A hose of 14 mm outside diameter has to run along a robot's upper arm without sagging or catching on branches. This part guides it.

The arm there is a round ASA sleeve, 122.6 mm outside and 434.6 mm long, which insulates the metal tube inside it. It may not be pierced. Measured from the sleeve's shoulder end, covers overlap its first 14 mm and its last 31 mm. The hose loops over the joints at both ends, so leave it free for at least 25 mm before each cover. It has to slide lengthwise as the joints move, and it can be threaded in before its end fittings go on.

The guide must not conduct: the arm may brush a 10 kV line. It sees sun, rain and −10 to 45 °C, and only the hose's weight and light knocks. Two per robot, 200 a year.

The same section serves over the whole length, so this is an extruded ASA profile, sawn to 310.6 mm. ASA stands sunlight, doesn't conduct, and expands with the sleeve it is bonded to. Bonding also leaves the sleeve whole.

The hose runs in a closed bore of 14.8 mm, which lets a 14 mm hose slide and can't drop it. The wall is 1.6 mm at the sides, over the top and at its thinnest toward the sleeve. The underside is hollowed to the sleeve's 61.3 mm radius and is 18 mm wide, which gives the bond a broad strip. The outside is rounded over the hose, so that twigs slip off, and stands 18 mm above the sleeve.

Centred on the sleeve, it leaves 62 mm free at each end. That is 48 mm before the shoulder's cover and 31 mm before the elbow's.

Both rims of the bore are rounded to a 1 mm radius after sawing, before the part is bonded on. The saw alone would leave them sharp, and the hose would chafe on them where it slides out and bends into its loops. The 1.6 mm wall has room for the radius and keeps 0.6 mm of flat end face at its thinnest.

CAD program (OpenSCAD, mm):

```openscad
// Upper arm conduit. The extruded channel that carries the hose along a sleeve.

$fn = 96;

UPPER_ARM = 612;
SHOULDER_OFFSET = 176;

// The socket that takes a tube's end
COLLAR_OUTSIDE = 119;
COLLAR_DEPTH = 20;

SHOULDER_OUT = 80;  // shoulder of the output hub

// mouth of the collar, from the joint's axis
SHOULDER_REACH = SHOULDER_OFFSET - SHOULDER_OUT;
ELBOW_REACH = 81;

UPPER_TUBE = UPPER_ARM - SHOULDER_REACH - ELBOW_REACH + 2 * COLLAR_DEPTH;
COVER_GAP = 2;  // to faces that stay as cast, which stray by up to 1.5 under 0.13 of coat
SLEEVE_BOND = 0.2;
HOSE = 14;
CONDUIT = 20;
CONDUIT_END = 62;
CONDUIT_RIM = 1;  // radius at the bore's ends, where the hose slides out and bends

sleeve_d = COLLAR_OUTSIDE + 2 * (COVER_GAP - SLEEVE_BOND);
sleeve_length = UPPER_TUBE - 2 * COLLAR_DEPTH - 0.4;
conduit_x = sleeve_d / 2 + HOSE / 2 + 2;
conduit_length = sleeve_length - 2 * CONDUIT_END;

eps = 0.01;

module profile() {
    difference() {
        translate([conduit_x, 0]) {
            circle(CONDUIT / 2 - 1);
            translate([-CONDUIT, -(CONDUIT - 2) / 2])
                square([CONDUIT, CONDUIT - 2]);
        }
        circle(d = sleeve_d, $fn = 360);
    }
}

// Bore with rounded rims at both ends
module bore(r, length, rim) {
    step = 90 / 16;
    rotate_extrude()
        polygon(concat(
            [[0, -eps], [r + rim, -eps]],
            [for (i = [0:16]) [r + rim - rim * sin(i * step), rim - rim * cos(i * step)]],
            [for (i = [0:16]) [r + rim - rim * cos(i * step), length - rim + rim * sin(i * step)]],
            [[r + rim, length + eps], [0, length + eps]]
        ));
}

translate([0, 0, CONDUIT_END])
    difference() {
        linear_extrude(height = conduit_length)
            profile();
        translate([conduit_x, 0, 0])
            bore(HOSE / 2 + 0.4, conduit_length, CONDUIT_RIM);
    }
```
